This is the foot under each rigid connector of the air bellows on a cloth glove, 260,000 a year.

Datum: the cloth's face, with the air axis 9.5 mm above it; x = 0 and 16 at the connector's end faces. The connector comes down from above and must hold without tools. It is 14.5 mm wide, its foot rests 1.5 mm over the cloth, and its inside is 11.9 mm wide. Each side wall has a groove inside, 0.5 mm deep, from 6.45 to 8.35 mm over the cloth.

Bellows necks of 10.4 mm pass the ends (at five of 13 rear ends, a 10.1 mm air fitting). The lower half of each must be held in a 10.3 mm round over the 1.2 mm end walls. A nipple's fin, 1.2 mm thick and 3 mm long at its tip, comes down at x = 8 to 0.4 mm over the cloth and must not turn. The bellows can push 15 N along the axis. The cloth under it is up to 4 mm thick.

Cloth cannot be screwed and glue suffers in the wash, so the seat is sewn on like a button, through four 1.5 mm holes at 8 × 7 mm. A 15 N push at 9.5 mm height tips it with 143 N·mm, or 18 N on a pair of holes 8 mm apart.

Two hooks, 6 mm long, catch in the connector's grooves. Each barb has to pass the wall by 0.4 mm; on a stem 5 mm high and 1 mm thick that is 2.4% strain, which suits acetal. Windows under the barbs let the mould's core form them without slides.

At each end a saddle rises to just under the air axis, hollowed to 10.3 mm, as the lower half of the grip on the neck. A slot of 3.8 × 1.4 mm takes the nipple's fin with 0.1 mm play at each face and some 0.4 mm at each end. The 1.5 mm plate is 15.5 mm wide, so the connector's side walls stand on it, over 13 mm of their length.

CAD program (OpenSCAD, mm):

```openscad
// Anchor seat.

$fn = 96;

LINK_L = 16;
LINK_W = 14.5;
AXIS_H = 9.5;  // of the air passage over the cloth
SIDE_DRAFT = 0.6;
SKIRT_T = 1.3;  // a connector's side walls
JAW_T = 1.2;  // its end walls, which are the upper jaws on the bellows' necks
JAW_D = 10.3;
KEEL_L = [4, 3];
KEEL_T = 1.2;
SEAT_L = 13;
SEAT_W = 15.5;
SEAT_T = 1.5;
HOOK_L = 6;
HOOK_T = 1;
HOOK_BARB = 0.5;
HOOK_HEAD = 1.7;
HOOK_Z = 6.5;  // of the barb over the cloth: a stem of 5 gives 0.4, a strain of 2.4%
SEW_D = 1.5;
SEW_PITCH = [8, 7];
PLAY = 0.1;  // a side where a part gives
SLACK = 0.2;  // a side where two mouldings must pass
SKIRT_Z = SEAT_T - AXIS_H;
HOOK_Y = LINK_W / 2 - SKIRT_T - PLAY;  // the outer face of a hook's stem
eps = 0.01;

module rounded_rectangle(size, r) {
    offset(r) offset(delta = -r) square(size, center = true);
}

// The openings under the hooks' barbs.
module seat_windows(top) {
    for (side = [0, 1])
        mirror([0, side, 0])
            translate([(LINK_L - HOOK_L) / 2, HOOK_Y, -eps])
                cube([HOOK_L, 0.8, top + 2 * eps]);
}

// A lower jaw, drafted on all four sides.
module saddle() {
    height = -SKIRT_Z - PLAY / 2;
    size = [JAW_T + SLACK, 2 * HOOK_Y + SLACK / 2];
    draft = 2 * height * tan(SIDE_DRAFT);
    linear_extrude(height, scale = [1 - draft / size[0], 1 - draft / size[1]])
        square(size, center = true);
}

module hook() {
    inner = HOOK_Y - HOOK_T;
    tip = HOOK_Y + HOOK_BARB;
    top = HOOK_Z + HOOK_HEAD;
    translate([(LINK_L - HOOK_L) / 2, 0, 0])
        rotate([90, 0, 90])
            linear_extrude(HOOK_L)
                polygon([
                    [inner - 0.4, SEAT_T], [inner - 0.4, SEAT_T - eps], [HOOK_Y, SEAT_T - eps],
                    [HOOK_Y, HOOK_Z], [tip, HOOK_Z], [tip, HOOK_Z + 0.3],
                    [HOOK_Y - 0.1, top], [inner + 0.1, top], [inner, SEAT_T + 0.5]
                ]);
}

// Sewn to the cloth like a button. Its saddles are the lower jaws, and its two hooks hold the connector down.
module seat(saddles) {
    difference() {
        union() {
            difference() {
                union() {
                    linear_extrude(SEAT_T)
                        difference() {
                            union() {
                                translate([LINK_L / 2, 0])
                                    rounded_rectangle([SEAT_L, SEAT_W], 1);
                                for (x = saddles)
                                    translate([x, 0])
                                        square([JAW_T + 2 * SLACK + 0.4, 2 * HOOK_Y + SLACK / 2], center = true);
                            }
                            for (i = [-1, 1], j = [-1, 1])
                                translate([LINK_L / 2 + i * SEW_PITCH[0] / 2, j * SEW_PITCH[1] / 2])
                                    circle(d = SEW_D);
                        }
                    for (x = saddles)
                        translate([x, 0, SEAT_T])
                            saddle();
                }
                translate([LINK_L / 2, 0, AXIS_H])
                    rotate([0, 90, 0])
                        cylinder(d = JAW_D, h = 2 * LINK_L, center = true);
            }
            for (side = [0, 1])
                mirror([0, side, 0])
                    hook();
        }
        seat_windows(SEAT_T);
    }
}

// The keel's slot, which widens upwards.
module keel_slot() {
    r = 0.2;
    slope = tan(2);
    x = (KEEL_L[0] - SLACK) / 2 - r;
    y = (KEEL_T + 2 * PLAY) / 2 - r;
    hull()
        for (i = [-1, 1], j = [-1, 1])
            translate([i * x, j * y, -eps])
                cylinder(r1 = r - eps * slope, r2 = r + (SEAT_T + eps) * slope, h = SEAT_T + 2 * eps);
}

difference() {
    seat([JAW_T / 2, LINK_L - JAW_T / 2]);
    translate([LINK_L / 2, 0, 0])
        keel_slot();
}
```
